A holder is wanted for one reed switch on an actuator's 18.5 mm drum, which tapers to 18.1 mm at the holder's rear end; it slides round by hand, is then clamped, and stays inside the 34 mm outline, 20,000 a year. Counted from the holder's front end, the drum has a 3.8 mm all-round slot centred at 16.5 mm, with a nut 4.6 mm wide behind it for an M2.5 screw at 15.9 mm, and a wedge 6 mm long, between 9.4 and 13.3 mm from the shaft's axis, is drawn up by a second M2.5 screw at 4.4 mm; both heads are 5 mm wide and 2.1 mm high. The switch is 4 mm round and lies along the shaft, 12 mm out and 4.8 mm counter-clockwise of the screws seen from the output end, its tip 1.4 mm in, with a lamp 2.9 mm wide that begins 16.4 mm from the tip, faces outward and stands 5.2 mm from the switch's axis, which takes the lamp up to 1.3 mm past the outline.

Set by hand and clamped on a round drum, the holder is a saddle whose inner face follows the drum. It is 21.4 mm long, moulded in PBT-GF30.

The switch's channel is open toward the drum and has a round roof, so the wedge can press the switch outward into it. A 1.4 mm front wall stops the tip, and a 3.1 mm slot to the outside lets the lamp be seen. A pocket beside the channel takes the wedge and gives its edge a ceiling to bear on, 13.3 mm from the axis.

A key 3.3 mm wide runs in the drum's slot beside the nut and limits play along the shaft to 0.5 mm. Both screw seats are sunk to 14.9 mm from the axis, which brings the 2.1 mm heads level with the 17 mm outline. A hollow between the screws avoids a thick lump of plastic.

The model, in build123d:

```python
"""Switch block B. Origin on the shaft's axis at the holder's front end, X through the screws, Z toward the output end: the holder lies at minus Z.
Levels named Z_... count from the actuator's mounting face, 42.1 mm in front of the holder. The shape is drawn as its mirror image and flipped at the end."""

from math import cos, radians, sin, tan
from build123d import *

BODY_D = 34
BODY_L = 20
ADJUSTER_L = 18
RIM_GAP = 0.1
Z_COVER = -BODY_L - ADJUSTER_L
FLANGE_T = 4
COVER_DRAFT = 0.5
COVER_HOLE = 2.8
DRUM_D = 18.5
Z_SLOT = -58.6
Z_HOLDER, HOLDER_L, HOLDER_NEAR, HOLDER_FAR, HOLDER_FOOT, HOLDER_WALL = -42.1, 21.4, 4.7, -8.7, 9.5, 1.4
NEAR_LEAN, HOLDER_DRAFT = 7, 1
Z_CLAMP_SCREW, Z_SLOT_SCREW, RECESS_D, RECESS_X = -46.5, -58, 5.5, 14.9
SWITCH_X = 12
SWITCH_Y = -4.8
SWITCH_D = 4
LAMP_W = 2.9
LAMP_FROM = 16.4
LAMP_RAMP = 1.5
CLAMP_L = 6
CLAMP_HALF = 2.6
CLAMP_HEEL = 13.3
CLAMP_PLAY = 0.15
HOLLOW_L, HOLLOW_W, HOLLOW_ROOF = 3.6, 4, 15  # coring between the screws
NUT_W = 4.6
KEY_L = 3.3
KEY_FOOT = 5.8
KEY_PLAY = 0.08


def slope(angle):
    return tan(radians(angle))


def polar(r, angle):
    return r * cos(radians(angle)), r * sin(radians(angle))


def outline(points, plane=Plane.XY):
    """A closed sketch through (u, v) points; a third number rounds that corner."""
    area = sum(a[0] * b[1] - a[1] * b[0] for a, b in zip(points, points[1:] + points[:1]))
    with BuildSketch(plane) as sketch:
        Polygon(*[p[:2] for p in (points if area > 0 else points[::-1])], align=None)
        for u, v, radius in (p for p in points if len(p) == 3):
            fillet(sketch.vertices().sort_by_distance((u, v, 0))[0], radius)
    return sketch.sketch


def section(points):
    """Half a section, as (radius, z), to revolve about Z."""
    return outline(points, Plane.XZ)


def radial(r, angle, z):
    """A plane that faces outward from the shaft, with its x along the shaft."""
    return Plane(origin=(*polar(r, angle), z), x_dir=(0, 0, 1), z_dir=(*polar(1, angle), 0))


R = BODY_D / 2


def drum_r(z):
    """The drum's outer radius at level z, counted from the actuator's mounting face."""
    return DRUM_D / 2 + (z - Z_COVER + FLANGE_T) * slope(COVER_DRAFT)


hand = -1

near_x, far_x = (R**2 - HOLDER_NEAR**2) ** 0.5, (R**2 - HOLDER_FAR**2) ** 0.5
lean, r, clamp_z = R * slope(HOLDER_DRAFT), SWITCH_D / 2, Z_CLAMP_SCREW - Z_HOLDER
near = lambda x: (x, HOLDER_NEAR - (near_x - x) * slope(NEAR_LEAN))
far = lambda x: (x, HOLDER_FAR + (far_x - x) * slope(2 * HOLDER_DRAFT))
with BuildPart() as part:
    extrude(outline([near(R), far(R), far(HOLDER_FOOT), (HOLDER_FOOT, SWITCH_Y + r + 0.1), (R / 3, SWITCH_Y + r + 0.2), near(R / 3)]), -HOLDER_L)
    extrude(outline([(R, 0), (0, -lean), (0, lean - HOLDER_L), (R, -HOLDER_L)], Plane.XZ), R, both=True, mode=Mode.INTERSECT)
    revolve(section([(drum_r(Z_HOLDER), 0), (R - RIM_GAP, 0), (R - RIM_GAP, -HOLDER_L), (drum_r(Z_HOLDER - HOLDER_L), -HOLDER_L)]), Axis.Z, mode=Mode.INTERSECT)
    extrude(outline([(KEY_FOOT, NUT_W / 2 + KEY_PLAY), (HOLDER_FOOT, NUT_W / 2 + KEY_PLAY), near(HOLDER_FOOT), near(KEY_FOOT)], Plane.XY.offset(Z_SLOT - Z_HOLDER)),
            KEY_L / 2, both=True)
    with BuildSketch(Plane.XY.offset(-HOLDER_WALL)):
        with BuildLine():
            Polyline((SWITCH_X, SWITCH_Y + r), (R / 3, SWITCH_Y + r + 0.25), (R / 3, SWITCH_Y - r - 0.25), (SWITCH_X, SWITCH_Y - r))
            ThreePointArc((SWITCH_X, SWITCH_Y - r), (SWITCH_X + r, SWITCH_Y), (SWITCH_X, SWITCH_Y + r))
        make_face()
    extrude(amount=HOLDER_L, dir=(0, 0, -1), mode=Mode.SUBTRACT)
    with Locations((SWITCH_X, SWITCH_Y, LAMP_RAMP / 10 - HOLDER_WALL - LAMP_FROM)):
        Box(R, LAMP_W + 0.2, HOLDER_L, align=(Align.MIN, Align.CENTER, Align.MAX), mode=Mode.SUBTRACT)
    with BuildSketch(Plane.YZ.offset(CLAMP_HEEL)):
        with Locations((CLAMP_HALF + CLAMP_PLAY, clamp_z)):
            Rectangle(CLAMP_HALF + CLAMP_PLAY - SWITCH_Y, CLAMP_L + CLAMP_PLAY, align=(Align.MAX, Align.CENTER))
    extrude(amount=-R / 2, taper=-0.7, mode=Mode.SUBTRACT)
    with BuildSketch(Plane.YZ.offset(HOLLOW_ROOF)):
        with Locations((0.4, (Z_CLAMP_SCREW + Z_SLOT_SCREW) / 2 - Z_HOLDER - 0.4)):
            Rectangle(HOLLOW_W, HOLLOW_L)
    extrude(amount=-R / 2, taper=-0.7, mode=Mode.SUBTRACT)
    with Locations(*[radial(RECESS_X, 0, z - Z_HOLDER) for z in (Z_CLAMP_SCREW, Z_SLOT_SCREW)]):
        Cylinder(RECESS_D / 2, R, align=(Align.CENTER, Align.CENTER, Align.MIN), mode=Mode.SUBTRACT)
        Cylinder(COVER_HOLE / 2, R, mode=Mode.SUBTRACT)
    if hand < 0:
        mirror(about=Plane.XZ, mode=Mode.REPLACE)

result = part.part
```
